- Part of a parking brake on a robot joint's motor shaft. A pin catches this part to stop the shaft, and this part must slip before the gear is overloaded.
- Datum: the shaft hub's friction land, a ring from 20 to 23 mm radius; z away from it.
- The hub's plain 30 mm neck passes through the middle; its thread begins at z 1.7.
- From the other side a keyed washer of 23.4 mm radius presses with 372 N, at 23 mm radius.
- The pin stands at 29 mm radius. Its 10 mm collar lies at z -0.4 to 1.6 when it catches, and at z 2.1 to 4.1 when released.
- A fixed bracket begins at 27.4 mm radius; below z -0.4 its boss round the pin comes in to 23.5 mm.
- Slip at 1.8 N m, evenly, after years at rest; caught below 300 rpm, but spins at up to 3,200 rpm.
- Low inertia. 3,000 needed yearly.

Slip torque comes from two rubbing faces: 372 N x 0.11 x (21.5 + 23) mm = 1.8 N m. The friction has to stay the same over years, so the part is phosphated, and the coat holds a little oil.

It is laser cut from 1.5 mm C45 and hardened to 45 HRC, because the pin strikes its edges. At 1.5 mm it clears the released collar by 0.6 mm, and the caught collar covers its full thickness. It weighs about 13 g.

Four teeth, 6 mm wide, reach from 23.4 to 26.6 mm radius. The collar's edge comes in to 24 mm, so it overlaps a tooth by 2.6 mm and clears the root by 0.6 mm. The tips pass the bracket with 0.8 mm, and the teeth pass over its boss with 0.4 mm. A caught tooth takes about 1.8 / 0.025 = 72 N.

The 30.2 mm bore runs free on the hub, and tumbling takes off the cutting burr that would score the washer.

The model, in build123d:

```python
"""Large brake star. The pin's collar catches a tooth, and the star slips between the hub's land and the washer."""

from math import cos, radians, sin
from types import SimpleNamespace
from build123d import *

PILOT = 0.02
BAND = 10
SHOULDER_W = 5
LIP = 0.8
BOARD_T = 1.6
MAGNET_T = 2
AIR_GAP = 0.5
HEAD_T = 1
ENCODER_HUB_L = 5
STAR_GAP = 4.4
STAR_T = 1.5
STAR_ROOT = 23.4
STAR_TIP = 26.6
TEETH = 4
TOOTH_W = 6
NUT_T = 2
WASHER_T = 0.5
NOTCH_W = 3
NOTCH_DEPTH = 1.2
PIN_R = 29


def polar(radius, angle):
    return radius * cos(radians(angle)), radius * sin(radians(angle))


def joint_sizes(**given):
    """A joint's sizes. z runs along its axis to the output and x along the branch, from where the two axes cross."""
    j = SimpleNamespace(**given)
    j.r, j.branch_r = j.d / 2, j.d / 2 - 0.5
    j.face = j.nose + BAND  # of the output flange
    j.throat = j.seat - 2 * SHOULDER_W
    j.web = j.nose - j.web_t  # back of the housing's front wall
    j.roller_top = j.web + 1.5
    j.roller_z = j.roller_top - j.roller[2]
    j.hub_top = j.roller_top - j.flange_pilot - 0.2  # short of the flange, so that the screws clamp the bearing's ring
    j.collar_z = j.roller_z - j.collar_t
    j.boss_z = j.collar_z + 1  # output face of the flexspline
    j.gear_z = j.boss_z - j.cup_l  # motor side of the circular spline
    j.split = j.gear_z + j.spline_pilot  # where the two carriers meet
    j.spline_top, j.cup_room = j.gear_z + j.spline_w, j.cup_d / 2 + 1.5
    j.ledge_top, j.land_z = j.spline_top + 2 * j.spline_screw[0], j.collar_z - 1  # the bearing carrier is hollowed between these
    j.heads_r, j.heads_z = j.spline_d / 2 - 0.15, j.gear_z - j.spline_screw[0] - 0.5  # the groove for the spline screws' heads
    j.shaft_top = j.spline_top + 6.5
    j.key_z = (j.gear_z + j.shaft_top) / 2
    j.front_z = j.gear_z - j.input_seal[2] - 1 - j.ball[2]  # back of the front bearing
    j.rotor_top = j.front_z - 1.5
    j.stack_top = j.rotor_top - 2
    j.stack_z = j.stack_top - j.stack
    j.floor = j.stack_top + j.winding + 1  # of the motor's room
    j.rear_top = j.stack_z - 3  # front of the rear bearing
    j.plate_z = j.stack_z - j.winding - 1  # rear face of the motor carrier
    j.tail_z = j.rear_top - j.ball[2]
    j.lip_z = j.tail_z - 1  # back of the lip that holds the rear bearing
    j.back_z = j.lip_z - j.nut_well  # back of the rear plate
    j.star_z = j.back_z - STAR_GAP - STAR_T
    j.washer_z = j.star_z + STAR_T
    j.nut_z = j.washer_z + WASHER_T + j.discs * j.disc[2] + j.cone
    j.thread_z, j.thread_top = j.washer_z + 0.2, j.nut_z + NUT_T + 0.4  # of the brake hub
    j.notch_r = (j.hub_d + NOTCH_W) / 2 - NOTCH_DEPTH
    j.tail_ball_z = j.lip_z - 7  # back of the cable tube's bearing
    j.shaft_z = j.tail_ball_z + j.tail_ball[2] + 0.2
    j.board_z = j.back_z - j.board_pillar
    j.board_top = j.board_z - BOARD_T
    j.magnet_z = j.board_z + HEAD_T + AIR_GAP  # face of the motor's encoder ring
    j.ring_z = j.board_top - HEAD_T - AIR_GAP - MAGNET_T  # back of the output's encoder ring
    j.encoder_z = j.ring_z - ENCODER_HUB_L
    j.tube_z, j.tube_top = j.encoder_z + LIP, j.hub_top - LIP
    j.boss_foot = j.back_z - j.cap_pillar  # where the cap's bosses stand on the pillars
    j.cap_seat = j.boss_foot - 2.2
    j.end_d, j.nut_d = j.ball[0] - 1, j.hub_d + 7
    j.groove_w = j.circlip[1] + 0.1
    j.shaft_end = j.shaft_top + j.groove_w + 1.2 + j.tube_seal[2]
    j.pillars = [polar(j.pillar_r, a) for a in j.pillar_angles]
    j.posts = [polar(j.post_r, a) for a in j.post_angles]  # the board's pillars, as the board sees them
    j.dowel = polar(j.tie_r, 180 - 180 / j.ties)
    j.drive_pins = [polar(j.drive_r, a) for a in j.drive_angles]
    j.flange_screws = [polar(j.flange_r, a) for a in [(k + 0.5) * 360 / j.bolts for k in range(j.bolts)] if a not in j.drive_angles]
    j.port = Plane((j.branch, 0, 0), x_dir=(0, 0, 1), z_dir=(1, 0, 0)).location
    j.plug = Pos(j.branch - 3.5, 0, -j.branch_r) * Rot(180, 0, 0)
    j.brake = Rot(0, 0, j.brake_angle) * Pos(PIN_R, 0, j.back_z) * Rot(180, 0, 0)
    j.board = Pos(0, 0, j.board_z) * Rot(180, 0, 0)
    return j


LARGE = joint_sizes(
    name="Large", d=117, nose=61, branch=67, seam=50.5, cap=84, blend=2.5, bead_w=9, cap_edge=6, plain=13, plug_m=4,
    pillar_r=49, pillar_angles=(45, 135, 225, 315), pillar_m=3,
    wall=3.5, cap_wall=2.5, web_t=9, neck_d=113, seat=106, necks=18, neck_screw=(3, 10), dish=3, flange_root=1.5,
    roller=(50, 80, 13), output_seal=(60, 72, 7), collar_t=3, tube=(17, 15), tube_seal=(17, 22, 3), tail_ball=(17, 23, 4),
    bolts=8, flange_r=20, flange_screw=(5, 25), boss_r=13.5, boss_screw=(5, 12),
    flange_pilot=4, drive_pin=(5, 16, 7), pin_play=PILOT, drive_r=21, drive_angles=(0, 90, 180, 270), key=(3, 10, 1.8),
    gear=25, spline_d=85, spline_w=10, spline_pilot=5, spline_r=37.5, splines=12, spline_screw=(4, 16),
    cup_d=63.5, cup_l=32, boss_d=40, boss_t=4, carrier_d=105, tie_r=48, ties=10, tie_screw=(4, 55), front_t=8.5,
    stator_d=85, gap_d=63, rotor_bore=51, stack=23, winding=5.5, rim=2.2, ball=(25, 37, 7), input_seal=(25, 33, 4),
    flat=45, brake_angle=90, bracket_screw=(3, 16), board_r=53.5, board_pillar=11, cap_pillar=34, stud=10, nut_well=1,
    post_r=47.5, post_angles=(150, 210, 330, 30), bundle=3.8,
    hub_d=30, disc=(30.5, 46.5, 0.6), discs=3, cone=0.55, circlip=(22.9, 1.2, 3, 4.4), bush=(13, 21, 1), rotor_holes=8,
    plugs={"J1": (24, -15.5), "J2": (-41, -11), "J3": (28, 8.5), "J4": (24, -28), "J5": (-31.5, -11), "J6": (39, -5), "J7": (-48, 10)},
    power={"J1": (3, 0), "J2": (3, 90), "J5": (2, 90)}, plug_h=16.5)
L = LARGE
j = L

with BuildPart() as star:
    with BuildSketch() as outline:
        with PolarLocations(STAR_ROOT, TEETH, j.brake_angle + 180 / TEETH):
            Rectangle(10, TOOTH_W)
        Circle(STAR_TIP, mode=Mode.INTERSECT)
        Circle(STAR_ROOT)
        fillet(outline.vertices().filter_by(lambda v: abs(v.Y) > 0.01), 0.5)
        Circle(j.hub_d / 2 + 0.1, mode=Mode.SUBTRACT)
    extrude(amount=STAR_T)

result = star.part
```
